The carriage has to drag the end of an energy chain that runs inside the beam under it, and the only way in is a slit. Please design the link between them; it also carries the home sensor.

Take u across, v up and s along the beam. The carriage plate's underside is v = 36, with two M5 screws coming down at u = 30, s = -12 and -58. The slit is open from u = 0 to 50. The cover beside it reaches up to v = 24, and its lip hangs down to v = 4. The chain's end foot, 3 mm thick, has its underside at v = -10 and two M5 holes at u = -1, s = -9 and -29, screwed from above. The chain's middle runs at u = -49. The M12 sensor lies along u at s = -57, v = -35. A wall stands below v = -64. Allow a pull of 200 N along s. 80 a year.

Three levels joined through a slit make a Z-shaped bracket: 3.04 mm S235, laser-cut, bent twice and zinc plated.

The top flange lies under the carriage plate, the web drops through the slit at u = 9 to 12, and the foot reaches back under the lip to carry the chain's foot. The web is 70 mm long and stands edge-on to the pull. 200 N at 46 mm gives 9.2 Nm on a section modulus of 3.04 x 70² / 6 = 2,480 mm³, under 4 MPa. The twist is worse: the chain pulls from u = -49, 60 mm beside the web, which makes 11.9 Nm. Where the web meets the foot it is only 38 mm long, and 38 x 3.04² / 3 = 117 mm³ takes about 102 MPa in shear. S235 yields at about 135, so it holds.

The foot is only 38 mm long. Beside it the web runs on down as a 26 mm wide leg to v = -50, with a 12.5 mm hole for the sensor. A 6 mm gap parts leg and foot, so the foot's bend doesn't pull at the leg. Sheet this thin gives M5 fewer than four turns, so the four screw holes are 6.4 mm for clinch nuts.

The part in FreeCAD (millimetres):

```python
"""Chain driver."""

import FreeCAD as App
import Part
from FreeCAD import Vector
from math import atan2, tan

FLOOR_V = -120
BLOCK_V = 36
CHAIN_H = 22
CHAIN_R = 55
CHAIN_MID_V = FLOOR_V + CHAIN_H / 2 + CHAIN_R
CHAIN_UNDER_V = CHAIN_MID_V + CHAIN_R - CHAIN_H / 2
CHAIN_MOVING_HOLES = [(-1, -9), (-1, -29)]
STEEL_T, CLINCH_D = 3.04, 6.4
DRIVER_U, DRIVER_L, DRIVER_TAB, DRIVER_RELIEF, DRIVER_TOP_U, DRIVER_FOOT_U = 9, 70, 38, 6, 45, -9
DRIVERS = {"Chain driver": [(30, -12), (30, -58)]}
SENSOR_S = -57
SENSOR_V = -35


def bent_strip(points, t, r):
    """The section of a bent sheet: t thick on the right of the line through the points; r is the inside radius, or one for each bend."""
    points, radii = [Vector(u, 0, v) for u, v in points], r if isinstance(r, list) else [r] * len(points)
    ways = [(b - a).normalize() for a, b in zip(points, points[1:])]
    right = lambda way: Vector(way.z, 0, -way.x)
    sides, ends = [], []
    for off in (0, t):
        edges = []
        here = first = points[0] + right(ways[0]) * off
        for corner, a, b, radius in zip(points[1:], ways, ways[1:], radii):
            turn = atan2(a.x * b.z - a.z * b.x, a.dot(b))
            reach = -radius if turn > 0 else radius + t
            back = abs(reach * tan(turn / 2))
            centre = corner - a * back + right(a) * reach
            arc = [centre + right(w) * (off - reach) for w in (a, (a + b).normalize(), b)]
            edges += [Part.LineSegment(here, arc[0]).toShape(), Part.Arc(*arc).toShape()]
            here = arc[2]
        last = points[-1] + right(ways[-1]) * off
        edges.append(Part.LineSegment(here, last).toShape())
        sides.append(edges)
        ends.append((first, last))
    start, end = [Part.LineSegment(*pair).toShape() for pair in zip(*ends)]
    return Part.Face(Part.Wire([*sides[0], end, *reversed(sides[1]), start]))


def driver_holes(name):
    """A chain driver's holes for clinch nuts, on the faces that the screws come from."""
    return [*[(u, s, BLOCK_V) for u, s in DRIVERS[name]], *[(u, s, CHAIN_UNDER_V) for u, s in CHAIN_MOVING_HOLES]]


def make_chain_driver(name):
    """Reaches through the slit to the moving end of the chain, and carries the home sensor on a leg."""
    web, under = DRIVER_U + STEEL_T, CHAIN_UNDER_V - STEEL_T
    leg_top, leg_bottom = under + 3 * STEEL_T, SENSOR_V - 15
    section = bent_strip([(DRIVER_FOOT_U, CHAIN_UNDER_V), (DRIVER_U, CHAIN_UNDER_V), (DRIVER_U, BLOCK_V), (DRIVER_TOP_U, BLOCK_V)], STEEL_T, STEEL_T)
    part = section.extrude(Vector(0, -DRIVER_L, 0))
    part = part.cut(Part.makeBox(100, DRIVER_L, 20, Vector(web - 100, -DRIVER_TAB - DRIVER_L, leg_top - 20)))
    leg = Part.makeBox(STEEL_T, DRIVER_L - DRIVER_TAB - DRIVER_RELIEF, leg_top - leg_bottom, Vector(DRIVER_U, -DRIVER_L, leg_bottom))
    part = part.fuse(leg).removeSplitter()
    holes = [Part.makeCylinder(CLINCH_D / 2, STEEL_T, Vector(*p), Vector(0, 0, -1)) for p in driver_holes(name)]
    holes.append(Part.makeCylinder(6.25, STEEL_T, Vector(web, SENSOR_S, SENSOR_V), Vector(-1, 0, 0)))
    return part.cut(holes)


result = make_chain_driver("Chain driver")
Part.show(result)
```
